Background: a push-along toy robot has feet that should look like tracks but run on wheels. This plate is one side of a foot. It carries the ends of two axles. The datum is midway between the axles, at their height.

Interfaces:
- Axles 12.5 mm to each side. Their ends are 3 x 4 mm in section and turn in the plate.
- Wheels 20 mm across on one side of the plate, hubs 12 mm across on the other, with 3.8 mm between them.
- The body's floor, 3 mm thick, has its underside 15 mm up. It has slots for tabs 6 mm wide and 3 mm thick, 7.5 mm to each side.
- The body's front and back plates stand 16 mm to each side, and reach 3 mm below the floor's underside.
- The table is 10 mm down.

Other needs:
- 13 N downward, shared by both axles.
- No more than 25 mm long to each side of the datum.
- Indoor floors and desks, assembly without glue, 20,000 a year.

With 3.8 mm between wheels and hubs and slots for 3 mm tabs, 3 mm plywood fits and leaves 0.8 mm of running play. At 20,000 a year the laser cuts outline and bores together, so the axles stay parallel.

The axle ends have a 5 mm diagonal, so the bores are 5.5 mm. They are waxed, since wood runs on wood.

The lower edge is 9 mm below the axles. As the square-cornered ends turn, the plate sinks by up to 0.39 mm, and 0.6 mm of floor clearance remains.

The ends are 9 mm arcs, 44 mm apart overall, which run into flanks leaning in at 35 degrees. That gives the outline of a track and hides nearly all of the wheels. The flanks clear the lower edges of the body's front and back plates by 0.3 mm. Two tabs, 6 mm wide and 3 mm high with chamfered corners, press into the floor. The top edge between and beside them carries the load.

CAD program (CadQuery, mm):

```python
"""Foot plate. Shaped as the side of a track. Origin: between the axles."""

from math import cos, radians, sin, tan
import cadquery as cq

T = 3  # the sheet's thickness, as measured for each batch
LEAD_IN = 0.3
CHEST_H = 64
CHEST_Z = 54
RIM = 3  # the body's front and back plates reach this far below its floor
INNER_H = CHEST_H - 2 * RIM - 2 * T
FLOOR_TOP = CHEST_Z - INNER_H / 2
FLOOR_Z = FLOOR_TOP - T
AXLE_Y = 12.5
WHEEL_D = 20
AXLE_Z = WHEEL_D / 2
AXLE_BORE = 5.5  # clears the corners of the axle's ends, and is waxed
FOOT_END_Y, FOOT_END_R, FOOT_LEAN = 13, 9, 35  # the plates clear the floor when the axles settle in their bores
FOOT_TAB, FOOT_TAB_Y = 6, 7.5


def polar(r, angle):
    return r * cos(radians(angle)), r * sin(radians(angle))


def tongue(length, width):
    """A tab along x, with a lead-in at each corner."""
    return (
        cq.Workplane("XY")
        .box(length, width, T, centered=(True, True, False))
        .edges("|Z")
        .chamfer(LEAD_IN)
    )


top = FLOOR_Z - AXLE_Z
out, up = polar(FOOT_END_R, FOOT_LEAN)
knee = (FOOT_END_Y + out, up)
shoulder = (knee[0] - (top - up) * tan(radians(FOOT_LEAN)), top)
mid_out, mid_up = polar(FOOT_END_R, (FOOT_LEAN - 90) / 2)
bulge = (FOOT_END_Y + mid_out, mid_up)

plate = (
    cq.Workplane("XY")
    .moveTo(-FOOT_END_Y, -FOOT_END_R)
    .lineTo(FOOT_END_Y, -FOOT_END_R)
    .threePointArc(bulge, knee)
    .lineTo(*shoulder)
    .lineTo(-shoulder[0], shoulder[1])
    .lineTo(-knee[0], knee[1])
    .threePointArc((-bulge[0], bulge[1]), (-FOOT_END_Y, -FOOT_END_R))
    .close()
    .pushPoints([(-AXLE_Y, 0), (AXLE_Y, 0)])
    .circle(AXLE_BORE / 2)
    .extrude(T)
)
tab = tongue(2 * T, FOOT_TAB).rotate((0, 0, 0), (0, 0, 1), 90)

result = (
    plate
    .union(tab.translate((-FOOT_TAB_Y, top, 0)))
    .union(tab.translate((FOOT_TAB_Y, top, 0)))
)
```
